Dust container for a robot vacuum, lifted out upward and emptied by hand. 300 ml of dust is wanted, the owner should see how full it is, and it will be dropped on tiles. 60,000 a year.

Datum: robot centre on the floor, X forward, Y left. At Z 75 the well spans X -53.7 to 29.5 and Y ±51.5, and it narrows by 1 degree downward. It has side bays at X -12, 16 wide, and one on the left only at X 14, 5 wide, both out to about Y 54. The bin stands at Z 13; its lid's plate lies at Z 69 on 3 mm foam and has a tab on each side that hooks at Z 60.

Dusty air enters from below through X 11 to 20, Y ±25, past a foam seal. It leaves to the rear through a 26 mm inlet at Y 0, Z 43.5. A filter 13 thick stands across the bin from X -45 to -32. A spring tongue at the front, with its crest at X 28.25, Z 55, holds the bin down.

Clear and able to take a fall on tiles: that means polycarbonate, moulded with 1.6 walls and 1 degree of draft, the same as the well's.

The tub is 80 x 100 just below its rim and 54 high. With a chimney up to Z 32 it would hold 275 ml ahead of the filter, 25 short of the 300. Tub and filter 5 taller would add 28 ml, but would lift the lid's plate off its Z 69, and the robot's top with it. So the chimney stops 5 lower, which frees 5 x 16.5 x 54 mm, or 4.5 ml, and makes 279 up to the rim. Between rim and lid, the room inside the foam adds 2 x 57 x 93 mm, or 10.6 ml.

The rest has to come from the lid. Its designer is asked to raise the middle of the plate by 4, over 39 x 79 inside, from X -31.5 to 7.5 and Y ±39.5. That adds 12.3 ml and makes 302 in all. With 1.6 walls the raised part ends at Z 74.6, under the robot's lid at Z 76, and it stays inside the swing of the bin's handle.

The inlet rises as a chimney to Z 27, 12 above the bin's floor, so settled dust doesn't slide back out. A land round its top gives a flap something to close on. Ribs on both side walls and across the floor hold the filter, which slides out upward.

On the left a rib at X 14 fits only that side's bay, so the bin can't go in turned round. A lug on the front wall, ramped both ways, clicks 0.7 under the tongue. The lower rear edge is bevelled to slip past the fan's seal. Lug and rear outlet each need a slide in the mould.

The model, in build123d:

```python
"""Bin."""

import functools
import math
from build123d import *

WALL = 2
THIN = 1.6
DRAFT = 1
LEAST_DRAFT = 0.6
SLOPE = math.tan(math.radians(DRAFT))
THIN_COVE = THIN / 2
RIB_COVE = WALL / 4
SIDES = (1, -1)  # left, right
RUNNING = 0.2
NOZZLE_X0 = 11
NOZZLE_X1 = 20
THROAT_Y = 25
BIN_X0, BIN_X1, BIN_Y, BIN_LOW, BIN_TOP, BIN_RIM = -52, 28, 50, 13, 67, 0.8
TAB_WIDE = 8
TAB_CATCH = 60
BIN_X = (BIN_X0 + BIN_X1) / 2
KEY_X, KEY_OUT, KEY_LOW = 14, 3.6, 42  # a rib on the left side only: turned round, the bin stands on the deck
DETENT_X, DETENT_Z, DETENT_WIDE, DETENT_CATCH = BIN_X1 + 0.25, 55, 6, 0.7  # crest of a spring tongue in the well's front wall
CHIMNEY_X0 = NOZZLE_X0 - 0.5
CHIMNEY_X1 = NOZZLE_X1 + 0.5
CHIMNEY_Y = THROAT_Y + 0.5
CHIMNEY_TOP = 27  # each mm more takes 0.9 ml from the dust
FILTER_X = -45
FILTER_DEEP = 10
FILTER_MAT = 3
FAN_X, FAN_Z = -56, 43.5  # front face of the scroll, axis
INLET_D = 26


def rect(z, x0, x1, y0, y1, r=0):
    with BuildSketch(Plane.XY.offset(z)) as sketch:
        with Locations(((x0 + x1) / 2, (y0 + y1) / 2)):
            RectangleRounded(abs(x1 - x0), abs(y1 - y0), r) if r else Rectangle(abs(x1 - x0), abs(y1 - y0))
    return sketch.sketch


def rects(z, long, wide, places, r=0):
    with BuildSketch(Plane.XY.offset(z)) as sketch:
        with Locations(*places):
            RectangleRounded(long, wide, r) if r else Rectangle(long, wide)
    return sketch.sketch


def discs(z, d, places=((0, 0),)):
    with BuildSketch(Plane.XY.offset(z)) as sketch:
        with Locations(*places):
            Circle(d / 2)
    return sketch.sketch


def outline(corners, plane=Plane.XZ):
    """A closed outline through corners (u, v), or (u, v, radius) where one is rounded."""
    with BuildSketch(plane) as sketch:
        with BuildLine():
            Polyline([c[:2] for c in corners], close=True)
        make_face()
        for u, v, r in (c for c in corners if len(c) == 3):
            fillet(sketch.vertices().sort_by_distance((u, v, 0))[0], r)
    return Sketch([face if face.normal_at().dot(plane.z_dir) > 0 else -face for face in sketch.sketch.faces()])


def level_edges(shape, z):
    return [edge for edge in shape.edges() if all(abs((edge @ t).Z - z) < 0.001 for t in (0, 0.5, 1))]


def drafted(sketch, amount, taper=DRAFT, mode=Mode.ADD, root=0, end=0):
    """Extrudes a level sketch up or down into the part that is being built; it narrows by taper as it goes.
    root: the radius by which it runs into the face that it starts from. end: the radius of its far edge."""
    solids = []
    for face in sketch.faces():
        near, z = face.outer_wire(), face.center().Z
        far = near.offset_2d(-abs(amount) * math.tan(math.radians(taper)), kind=Kind.INTERSECTION)
        solid = Solid.make_loft([near, far.translate((0, 0, amount))], ruled=True)
        if end:
            solid = solid.fillet(end, level_edges(solid, z + amount))
        if root:
            ground = Solid.extrude(Face(near.offset_2d(2 * root, kind=Kind.INTERSECTION)), (0, 0, -amount))
            solid += ground
            solid = solid.fillet(root, [edge for edge in level_edges(solid, z) if near.distance_to(edge @ 0.5) < root]) - ground
        solids.append(solid)
    return add(solids, mode=mode)


def both_sides(places):
    return [(x, s * y) for x, y in places for s in SIDES]


FAN = Location(Plane(origin=(FAN_X, 0, FAN_Z), x_dir=(0, 1, 0), z_dir=(1, 0, 0)))
BIN_FLOOR = BIN_LOW + THIN


def bin_sketch(z, grow):
    """The bin's outside at height z, grown by so much; it narrows downward."""
    grow -= (BIN_TOP - z) * SLOPE
    return rect(z, BIN_X0 - grow, BIN_X1 + grow, -BIN_Y - grow, BIN_Y + grow, 6 + grow)


def bin_half_width(z):
    return BIN_Y - THIN - (BIN_TOP - z) * SLOPE


@functools.cache
def make_bin():
    with BuildPart() as ribs:  # they take the filter; suction seats its frame on the tall ones behind it
        for x, high in ((FILTER_X - 1.4, BIN_TOP - 2 - BIN_FLOOR), (FILTER_X + FILTER_DEEP + FILTER_MAT + 1.4, 30)):
            drafted(rects(BIN_FLOOR, 2.5, 6.4, both_sides([(x, bin_half_width(BIN_FLOOR))])), high, taper=LEAST_DRAFT)
            extrude(rect(BIN_FLOOR, x - 0.9, x + 0.9, -bin_half_width(BIN_FLOOR), bin_half_width(BIN_FLOOR)), 2)
        drafted(bin_sketch(BIN_TOP, -THIN / 2), BIN_LOW + THIN / 2 - BIN_TOP, mode=Mode.INTERSECT, end=THIN_COVE + THIN / 2)
    with BuildPart() as room:  # the inlet rises in it as a chimney, so that dust can't fall back
        drafted(bin_sketch(BIN_TOP, -THIN), BIN_FLOOR - BIN_TOP)
        drafted(rect(BIN_FLOOR, CHIMNEY_X0 - THIN, BIN_X1 + THIN, -CHIMNEY_Y - THIN, CHIMNEY_Y + THIN, 1 + THIN), CHIMNEY_TOP - BIN_FLOOR, mode=Mode.SUBTRACT)
        fillet(level_edges(room, BIN_FLOOR) + [e for e in room.edges(Select.NEW) if e.center().X > CHIMNEY_X1 and BIN_FLOOR + 1 < e.center().Z < CHIMNEY_TOP - 1], THIN_COVE)
    with BuildPart() as tub:
        drafted(bin_sketch(BIN_TOP, 0), BIN_LOW - BIN_TOP, end=THIN_COVE + THIN)
        extrude(bin_sketch(BIN_TOP, BIN_RIM), -WALL)
        # On each side a catch for the lid's tab, between two cheeks that locate it; on the left the key
        drafted(rects(BIN_TOP - WALL, TAB_WIDE + 2, 2 * (BIN_Y + BIN_RIM), [(BIN_X, 0)]), TAB_CATCH - BIN_TOP + WALL, taper=LEAST_DRAFT)
        drafted(rects(BIN_TOP - 1, THIN, 2 * (BIN_Y + BIN_RIM + 1.4), [(BIN_X + s * (TAB_WIDE / 2 + RUNNING + THIN / 2), 0) for s in SIDES]), TAB_CATCH - BIN_TOP, taper=LEAST_DRAFT)
        drafted(rect(BIN_TOP - 1, KEY_X - 0.9, KEY_X + 0.9, 0, BIN_Y + KEY_OUT), KEY_LOW - BIN_TOP + 1, taper=LEAST_DRAFT)
        # A lug with a ramp each way: under the well's tongue, it holds the bin down on the nozzle's seal
        tip, crest, high = DETENT_X + DETENT_CATCH, DETENT_Z - DETENT_CATCH - 0.05, 1.5
        extrude(outline([(tip - high, crest - 4.5), (tip, crest), (tip - high, crest + high)]), DETENT_WIDE / 2 - 0.5, both=True)
        edge = BIN_X0 + (BIN_TOP - BIN_LOW) * SLOPE  # a ramp leads it past the fan's seal
        extrude(outline([(edge - 0.6, BIN_LOW), (edge + 1.2, BIN_LOW), (edge - 0.6, BIN_LOW + 3)]), BIN_Y, both=True, mode=Mode.SUBTRACT)
        add(room.part, mode=Mode.SUBTRACT)
        # The flap lies on the chimney's top, on a land that is cored from below
        drafted(rect(BIN_LOW, CHIMNEY_X0, CHIMNEY_X1, -CHIMNEY_Y, CHIMNEY_Y, 1), CHIMNEY_TOP - BIN_LOW, mode=Mode.SUBTRACT)
        drafted(rect(BIN_LOW, CHIMNEY_X1 + 1.8, BIN_X1 - 2.6, -CHIMNEY_Y, CHIMNEY_Y, 1), CHIMNEY_TOP - THIN - BIN_LOW, mode=Mode.SUBTRACT, end=RIB_COVE)
        add(ribs.part)
        extrude(FAN * discs(2, INLET_D), 5.5, mode=Mode.SUBTRACT)  # outlet to the fan
    return tub.part


result = make_bin()
```
